A dry-type transformer of about 2,800 kg stands indoors on two feet that run from front to back under its frame. Design one foot. Sizes are in mm from its middle at floor level, with y along the foot.

- It carries half the mass: 2,800 × 9.81 / 2 = 13.7 kN.
- Two steel frame channels cross it at a height of 70, bearing from y = ±130 to ±200. Each takes two M16 bolts at y = ±170, 45 either side of the centreline. Bolts and nuts must stay off the floor.
- Between the channels, a rubber pad of 160 x 236 under the core lies at the same height.
- M12 floor anchors stand on the centreline at y = ±550. The site can put packers there.
- Wheels for moving the transformer are bolted on at y = ±520, 45 either side of the centreline, through holes of 14.
- Four fan rails cross at height 70, with M6 bolts on the centreline at y = ±339 and ±476.
- The rails and one of the channels are earthed through the foot.
- Length: 1,300 at most.
- 600 feet a year.

The foot has to join a flat seat at 70 to a floor, with bolts hidden between. A stock channel with its flanges down does this with only saw cuts and drilled holes, which suits 600 a year in S235.

The channel is UPN 180, which is 180 wide and 70 high with a web of 8 and flanges of 11; the program leaves out the flanges' slope and radii. A channel of 170 x 70 x 10 would take the same holes, but it is not a stock size and would have to be bent or welded up. The frame bolts' nuts reach 59 from the centreline, where the web is flat to 66, and 62 is free under it.

The frame channels cross its full width, so their load goes straight down the flanges: at most 13,700 / (4 × 70 × 11) = 4.4 MPa at their mean thickness. The core's load comes through its pad and bends the web. Even if the pad took all 13.7 kN, the web of 8 would see 13,700 / 236 × (169 / 4 − 160 / 8) / (8² / 6) = 121 MPa, about half the yield of S235. Under that web 62 is free, and an M16 x 45 bolt ends 38 above the floor.

The length of 1,150 leaves 25 beyond each anchor's centre. Anchor holes of 14 give an M12 anchor 1 all round; the web of UPN 180 stands 62 up, so packers go under it before the anchors are tightened. The frame bolts have holes of 18 and the rails' bolts 6.6. Four more holes of 14 at y = ±520 take the wheels. On them the foot spans 1,040, and even with all its load in the middle UPN 180 (22,400 mm³) bends with 13,700 × 1,040 / 4 / 22,400 = 159 MPa, under the 235 of S235.

The foot is painted, except where the frame channels and rails sit: bare steel there carries the earth bond.

CAD program (OpenSCAD, mm):

```openscad
// Foot.

$fn = 96;

CLEAR_6 = 6.6;
CLEAR_16 = 18;
CHANNEL_W = 70;
CHANNEL_T = 8;  // web of UPN 180
FLANGE_T = 11;  // mean thickness; the flanges' slope and radii are not drawn
FOOT_L = 1150;
FOOT_W = 180;
ANCHOR_D = 14;
ANCHOR_Y = 550;
WHEEL_HOLE_Y = 520;
FOOT_BOLT_X = 45;
GAUGE_Y = 170;  // line of the frame channels' bolts
RAIL_Y = [490, 325];
RAIL_GAUGE = 14;
SIDES = [-1, 1];
FOOT_HOLES = [for (s = SIDES) each [
    [0, s * ANCHOR_Y, ANCHOR_D],  // M12 floor anchors
    for (t = SIDES) [t * FOOT_BOLT_X, s * WHEEL_HOLE_Y, ANCHOR_D],
    for (t = SIDES) [t * FOOT_BOLT_X, s * GAUGE_Y, CLEAR_16],
    for (y = [RAIL_Y[0] - RAIL_GAUGE, RAIL_Y[1] + RAIL_GAUGE]) [0, s * y, CLEAR_6]
]];
eps = 0.01;

// Channel with the back of its web on the y axis and its flanges toward -x.
module channel_section(height) {
    difference() {
        translate([-CHANNEL_W, -height / 2])
            square([CHANNEL_W, height]);
        translate([-CHANNEL_W - CHANNEL_T, -height / 2 + FLANGE_T])
            square([CHANNEL_W, height - 2 * FLANGE_T]);
    }
}

difference() {
    translate([0, 0, CHANNEL_W])
        rotate([0, -90, -90])
            linear_extrude(height = FOOT_L, center = true)
                channel_section(FOOT_W);
    for (hole = FOOT_HOLES)
        translate([hole[0], hole[1], CHANNEL_W - CHANNEL_T - eps])
            cylinder(d = hole[2], h = CHANNEL_T + 2 * eps);
}
```
